The lid closes one end of a pool robot over a lift-out filter. Datum: x from the robot's middle, y across, z from the tracks' underside, which stands 4 above the ground, in mm.

- Skin: continues the fixed spine at x 46, 277 high (270 within y ±44), then falls through (105, 266), (154, 221) and (199, 155). The sides are 332 apart at z 85.
- Side panels: seam through (143.5, 118), (124, 146), (100, 179), (64, 180) and (63, 256). Up to z 238 a fixed wall behind this seam reaches 2.9 past it, 0.35 under the lid's inner face, so that the lid laps over it.
- Mouth: starts at (152, 86) and rises outward at 44°. A hinged closing panel fits inside, on four 3.9 mm screws at y ±66 and ±102, seats at (184, 142), driven parallel to the mouth. Its foot needs support beyond y ±159. Lid and panel turn together about (149, 97), and open by 32.5°.
- Catch: two 2.9 mm screws at y ±14, (102.5, 246.7), same direction; finger opening y ±26, x 55 to 83. The catch uses the spine's edge within y ±34.
- Filter tabs reach z 263.4 at x 88.

Water must not leak in past the edges. Lifted by its open lid, the robot hangs with 200 N on the panel's screws. 80,000 a year.

The lid is a large visible shell in the sun, so it is ASA, 2.5 mm thick, with a 0.7 mm gap to its neighbours.

The main choice is the direction in which the mould opens. Both sets of screws run parallel to the mouth, at 44°. If the whole lid draws that way, the bosses, their pilot holes and the finger opening all come straight out, and no slide is needed.

Four bosses take the closing panel's screws; 200 N is 50 N on each. Two smaller ones take the catch. Inside each flank a runner supports the foot of the closing panel.

A lip round the mouth stands 2 mm proud of the skin and stiffens the free edge, where hands grab it. It is solid, so the lid is 4.5 mm thick there; that cools about three times as slowly as the rest, and can show sinks.

At the top, two tongues slope in under the spine's edge, one on each side of the catch. They cover the gap against leaking water and keep the long edge level with the spine. Between them, within y ±35, the gap is left to the catch. A hook 40 mm wide leaves 15 mm of the gap open on each side of it, and the tongues can't come nearer, since the catch uses the spine's edge there. So the catch's designer is asked to make the hook 68 mm wide, and with it the upright that it hangs from. That leaves 1 mm of play beside each tongue. A fixed wall that ends at z 238 leaves the side seams open too, from there up to the spine. Its designer is asked to carry it on round the top of the side panel as far as the tongues' ends at y ±134, 2.9 mm past the seam and still 0.35 mm under the lid. Where the filter lifts out past it, the wall must stay outside y ±136. The lid has room for both and stays as it is, but it keeps the water out only together with the wider hook and the longer wall.

CAD program (CadQuery, mm):

```python
"""Lid. Below, the grille is the closing panel, and the keeper is the part of the spine's edge that the catch uses."""

import math
import cadquery as cq

WALL = 2.5
DRAFT = 0.6  # degrees, on bosses and runners; pilot holes and the finger opening are straight
SHUT_OFF = 3  # degrees, where one half of a mould shuts on the other
SEAM = 0.7  # gap between neighbouring covers
LAP = 0.2
PILOT = 3.1
BOSS = 8.6
SMALL_PILOT = 2.3
SMALL_BOSS = 6.6
HINGE_X = 149
HINGE_Z = 97
SEAM_LINE = [(143.5, 118, 6), (124, 146, 60), (100, 179, 22), (64, 180, 9), (63, 256, 14)]
SPINE_X, SPINE_Y, KEEPER_Y = 46, 136, 34
CREST = [(0, 277.5), (47, 276.5), (80, 273.5), (105, 266), (127, 251), (154, 221), (181, 184), (199, 155), (219, 120)]
CROWN, CREASE_Y, BAND_Y, BAND_DEPTH = 9.5, 132, 48, 8
FACET = [(137, 3, 13), (150, 15, 48), (160, 42, 76)]  # y, and its drop under the crease on top and on the slope
SKIRT_Y, SKIRT_Z, SKIRT_DRAFT = 166.2, 85, 0.9
MOUTH_X, MOUTH_Z, MOUTH_ANGLE = 152, 86, 44
LID_KNEE = 24  # how far up the mouth the skirt turns into the facet
LIP, LIP_LINE = 2, [(127, 108), (233, 168)]
GRILLE_SCREW_YS, GRILLE_SCREW_DEPTH, GRILLE_SCREW_S, RUNNER_Y = (-102, -66, 66, 102), 18, 62, 159
BUTTON_Y, BUTTON_ENDS = 26, [(82.5, 265.5), (55.5, 268)]
CATCH_SCREW_Y = 14
CATCH_SCREW_DEPTH = 150
CATCH_SCREW_S = 76


def heading(angle):
    """The direction at that many degrees above +x, seen from the side."""
    return cq.Vector(math.cos(math.radians(angle)), 0, math.sin(math.radians(angle)))


MOUTH_WAY = heading(MOUTH_ANGLE)
MOUTH = cq.Plane((MOUTH_X, 0, MOUTH_Z), (0, -1, 0), (-MOUTH_WAY.z, 0, MOUTH_WAY.x))  # x across, y up the lid's mouth, z into the lid
LID_PULL = cq.Plane((MOUTH_X, 0, MOUTH_Z), (0, 1, 0), MOUTH_WAY.toTuple())  # x across, y into the lid, z along the lid's pull
_, HINGE_S, GRILLE_DEPTH = MOUTH.toLocalCoords(cq.Vector(HINGE_X, 0, HINGE_Z)).toTuple()


def outline(points, grow=0.0):
    """A side-view outline through corners (x, z) or (x, z, radius), grown all round."""
    spots = [cq.Vector(p[0], p[1], 0) for p in points]
    hand = math.copysign(1, sum(a.cross(b).z for a, b in zip(spots, spots[1:] + spots[:1])))
    turns = []
    for k, spot in enumerate(spots):
        a, b = (spot - spots[k - 1]).normalized(), (spots[(k + 1) % len(spots)] - spot).normalized()
        spot = spot + cq.Vector(a.y + b.y, -a.x - b.x, 0) * (hand * grow / (1 + a.dot(b)))
        angle = math.atan2(a.cross(b).z, a.dot(b))
        radius = max(points[k][2] + grow * hand * math.copysign(1, angle), 0.3) if len(points[k]) > 2 else 0
        leg, sag = radius * math.tan(abs(angle) / 2), radius * (1 / math.cos(angle / 2) - 1)
        turn = [spot - a * leg, spot + (b - a).normalized() * sag, spot + b * leg] if radius else [spot]
        turns.append([(v.x, v.y) for v in turn])
    sketch = cq.Workplane("XZ").moveTo(*turns[-1][-1])
    for turn in turns:
        sketch = sketch.lineTo(*turn[0])
        if len(turn) > 1:
            sketch = sketch.threePointArc(turn[1], turn[2])
    return sketch.wire()


def both(half):
    """The corners of a symmetric outline from those of its right half."""
    return half + [(-p[0], *p[1:]) for p in half[::-1] if p[0]]


def rect(plane, x0, x1, y0, y1, z=0.0):
    """A rectangular face at height z over a plane."""
    corners = [plane.toWorldCoords((x, y, z)) for x, y in ((x0, y0), (x1, y0), (x1, y1), (x0, y1))]
    return cq.Face.makeFromWires(cq.Wire.makePolygon(corners, close=True))


def bosses(diameter, start, end, at):
    """Round bosses along the lid's pull, of that diameter at start and widening toward end."""
    far = diameter / 2 + (end - start) * math.tan(math.radians(DRAFT))
    cone = cq.Solid.makeCone(diameter / 2, far, end - start)
    return cq.Workplane(LID_PULL).workplane(offset=start).pushPoints(at).eachpoint(lambda loc: cone.moved(loc), True)


def pilots(diameter, start, end, at):
    """Straight pilot holes along the lid's pull."""
    return cq.Workplane(LID_PULL).workplane(offset=start).pushPoints(at).circle(diameter / 2).extrude(end - start)


def pair(x, y):
    return [(x, y), (-x, y)]


def ease(x, start, end):
    t = min(max((x - start) / (end - start), 0), 1)
    return t * t * (3 - 2 * t)


def pole_curve(poles):
    """The uniform cubic B-spline of these poles, clamped at its ends."""
    knots = [(a + b * 4 + c) * (1 / 6) for a, b, c in zip(poles[1:-3], poles[2:-2], poles[3:-1])]
    knots[0] = poles[1] * (1 / 4) + poles[2] * (7 / 12) + poles[3] * (1 / 6)
    knots[-1] = poles[-2] * (1 / 4) + poles[-3] * (7 / 12) + poles[-4] * (1 / 6)
    spots = [poles[0], *knots, poles[-1]]
    tangents = [(poles[1] - poles[0]) * 3, (poles[-1] - poles[-2]) * 3]
    return cq.Edge.makeSpline(spots, tangents=tangents, parameters=[float(k) for k in range(len(spots))], scale=False)


def dome_section(x, top, slope, grow):
    """The dome across x: the sunken middle band, the crown, the crease, the facet and the skirt."""
    band = BAND_DEPTH * ease(abs(x), 28, 52) * (1 - ease(abs(x), 75, 200))
    band_y, crease, steep = BAND_Y - 10 * ease(abs(x), 80, 200), top - CROWN, min(abs(slope) / 1.3, 1)
    skirt = lambda z: (SKIRT_Y - (z - SKIRT_Z) * math.tan(math.radians(SKIRT_DRAFT)), z)
    crown = lambda y: (y, top - CROWN * (y / CREASE_Y) ** 2.4)
    half = [(y, crown(y)[1] - band) for y in (0, band_y - 16, band_y - 7, band_y - 4)]
    half += [crown(y) for y in (band_y + 4, band_y + 7, band_y + 16, 98, CREASE_Y - 12, CREASE_Y - 4, CREASE_Y)]
    half += [(y, crease - low - (high - low) * steep) for y, low, high in FACET]
    half += [skirt(crease - drop - 17 * steep) for drop in (72, 88, 104)] + [skirt(-40)]
    poles, moved = [cq.Vector(y, z, 0) for y, z in both(half)], []
    poles = poles[len(half):] + poles[:len(half)]
    last = len(poles) - 1
    for k, pole in enumerate(poles):
        way = cq.Vector(0, 0, 0)
        if k < last:
            way = way + (poles[k + 1] - pole).normalized()
        if k > 0:
            way = way + (pole - poles[k - 1]).normalized()
        normal = cq.Vector(-way.y, way.x, 0).normalized()
        spot = pole + normal * (grow * math.hypot(1, normal.y * slope))
        moved.append(cq.Vector(x, spot.x, spot.y if 0 < k < last else pole.y))
    return cq.Wire.assembleEdges([pole_curve(moved), cq.Edge.makeLine(moved[-1], moved[0])])


def dome(grow=0.0):
    """The body's skin over the front lid's stretch as one solid, grown or shrunk by a wall."""
    points = [cq.Vector(x, z, 0) for x, z in CREST]
    crest = cq.Edge.makeSpline(points, tangents=[cq.Vector(1, 0, 0), points[-1] - points[-2]])
    steps, sections = 36, []
    for k in range(3, steps + 1):
        spot, way = crest.positionAt(k / steps), crest.tangentAt(k / steps)
        sections.append(dome_section(spot.x, spot.y, way.y / way.x, grow))
    return cq.Solid.makeLoft(sections)


def lid_reach():
    """Seen from the side: all that lies beyond the seam and above the mouth. The tip is round about the hinge; from there to the knee, the skirt's edge leans for the mould's shut-off."""
    far, knee = MOUTH.toWorldCoords((0, 170, -1.3)), MOUTH.toWorldCoords((0, LID_KNEE, 0.35))
    tip = knee - heading(MOUTH_ANGLE - SHUT_OFF) * 53
    corners = [(tip.x, tip.z, 9.2), *SEAM_LINE, (SPINE_X, SEAM_LINE[-1][1], 2.9), (SPINE_X, 330), (far.x, 330), (far.x, far.z), (knee.x, knee.z)]
    return outline(corners, -SEAM).extrude(230, both=True)


def above_lip():
    """What the lid lacks of its lip's thickness: all above the lip, down to the slanting shoulder."""
    start, end = (cq.Vector(x, 0, z) for x, z in LIP_LINE)
    level = cq.Plane(start, end - start, (end - start).cross(cq.Vector(0, 1, 0)))
    sections = []
    for height, grow in ((-1, LIP + 1.5), (5, -WALL / 2)):
        cut = rect(level, -25, 160, -200, 200, height).intersect(dome(grow))
        skin = max(cut.Edges(), key=lambda edge: edge.Length())
        spots = [skin.positionAt(k / 120) for k in range(121)]
        if spots[0].y > spots[-1].y:
            spots.reverse()
        sections.append(cq.Wire.assembleEdges([cq.Edge.makeSpline(spots), cq.Edge.makeLine(spots[-1], spots[0])]))
    return (
        cq.Workplane("XZ")
        .polyline([*LIP_LINE, (290, 200), (290, 340), (40, 340), (40, LIP_LINE[0][1])])
        .close()
        .extrude(240, both=True)
        .cut(dome())
        .cut(cq.Solid.makeLoft(sections, True))
    )


def catch_window():
    """Cut along the lid's pull."""
    near, far = (LID_PULL.toLocalCoords(cq.Vector(x, 0, z)).y for x, z in BUTTON_ENDS)
    window = (
        cq.Workplane("XY", origin=(0, (near + far) / 2, 40))
        .rect(2 * BUTTON_Y, abs(far - near))
        .extrude(50)
        .edges("|Z")
        .fillet(6)
    )
    return cq.Workplane(obj=window.val().moved(cq.Location(LID_PULL)))


def lid_tongues():
    """Beside the keeper, they slope in under the spine's edge."""
    spine = cq.Plane((SPINE_X, 0, 0), (0, 1, 0), (1, 0, 0))
    under = rect(spine, KEEPER_Y + 1, SPINE_Y - 2, 240, 280).intersect(dome(-WALL - LAP))
    strip = under.cut(under.moved(cq.Location((0, 0, -2.6)))).cut(rect(spine, 0, 140, 230, 250)).Faces()[0]
    strip = strip.moved(cq.Location(MOUTH_WAY * 5.5))
    high, low = (cq.Solid.extrudeLinear(strip, heading(MOUTH_ANGLE - draft) * -9) for draft in (1, -1))
    tongue = cq.Workplane(obj=high).intersect(cq.Workplane(obj=low)).intersect(cq.Workplane(obj=dome(-WALL / 2)))
    return tongue.mirror("XZ", union=True)


def lid_room():
    """The lid's inside, less the bosses for its grille and its catch."""
    grille = [(y, GRILLE_SCREW_DEPTH) for y in GRILLE_SCREW_YS]
    catch = pair(CATCH_SCREW_Y, CATCH_SCREW_DEPTH)
    length = 36 - (HINGE_S + 1)
    gain = 2 * length * math.tan(math.radians(DRAFT))
    runners = (  # runners carry the grille's hinged foot
        cq.Workplane(LID_PULL)
        .workplane(offset=36)
        .pushPoints(pair((RUNNER_Y + 170) / 2, GRILLE_DEPTH - 3.6))
        .rect(170 - RUNNER_Y + gain, 2.6 + gain)
        .extrude(-length, taper=DRAFT)
    )
    return (
        cq.Workplane(obj=dome(-WALL))
        .cut(runners)
        .cut(bosses(BOSS - 0.6, GRILLE_SCREW_S, 100, grille))
        .cut(bosses(SMALL_BOSS, CATCH_SCREW_S, 100, catch))
        .union(pilots(PILOT, GRILLE_SCREW_S - 1, GRILLE_SCREW_S + 12.5, grille))
        .union(pilots(SMALL_PILOT, CATCH_SCREW_S - 1, CATCH_SCREW_S + 9, catch))
    )


result = (
    lid_reach()
    .intersect(cq.Workplane(obj=dome(LIP)))
    .cut(above_lip())  # leaves the raised lip round the mouth
    .cut(lid_room())
    .cut(catch_window())
    .union(lid_tongues())
)
```
